- Two of these tie the top of a sheet-steel console to the rail behind it: 400 a year.
- Datum: rail's front face y = 0, forward positive; underside of the console's top z = 0; part's middle x = 0.
- The console's top is flat for 13 mm forward of the rail, then curves down.
- An M4 screw comes from behind through the rail at z = −20. Its tip ends at y = 4.
- Once the console is on, nobody can reach the part's front.
- A monitor's top is 46 mm below the datum.
- Other brackets carry the weight. A 100 N pull on the console is shared by two: 50 N forward each.
- Dry room.

With no hand in front, the thread has to be captive, and the part must belong to the console before it is fitted. An angle of 2 mm DC01, laser cut and folded once, does both. It is spot welded under the console's top and coated with it.

The flange reaches 13 mm forward, to where the console's curve begins, and leaves about 9 mm of flat for the weld. The leg is 33 mm high and 30 mm wide. A 5.4 mm hole at z = −20 takes a self-clinching M4 nut, since 2 mm of sheet is too thin for a thread.

The pull bends the leg at the hole: 50 × 19 = 950 N mm on 24.6 × 2² / 6 = 16.4 mm³ gives 58 MPa, which mild steel takes easily.

The part in OpenSCAD (millimetres):

```openscad
// Console lug. Forward is -y here, against the brief's +y; the origin is the same.

$fn = 96;

heavy_skin = 2;
hanger_h = 33;
hanger_reach = 13;
lug_w = 30;
clinch_hole = 5.4;  // for M4
lug_hole_z = -20;
eps = 0.01;

// A block below and left of the origin, with its top right corner rounded.
module rounded_block(reach, h, r) {
    hull() {
        translate([-r, -r]) circle(r);
        polygon([[-reach, 0], [-reach, -h], [0, -h]]);
    }
}

// The section of a folded sheet, with an inside radius of its thickness t.
module folded(reach, h, t) {
    difference() {
        rounded_block(reach, h, 2 * t);
        translate([-t, -t]) rounded_block(reach, h, t);
    }
}

// A bracket whose flange lies under the console's top.
module console_angle(wide) {
    rotate([90, 0, 90])
        linear_extrude(height = wide, center = true)
            folded(hanger_reach, hanger_h, heavy_skin);
}

difference() {
    console_angle(lug_w);
    translate([0, eps, lug_hole_z])
        rotate([90, 0, 0])
            cylinder(d = clinch_hole, h = heavy_skin + 2 * eps);
}
```
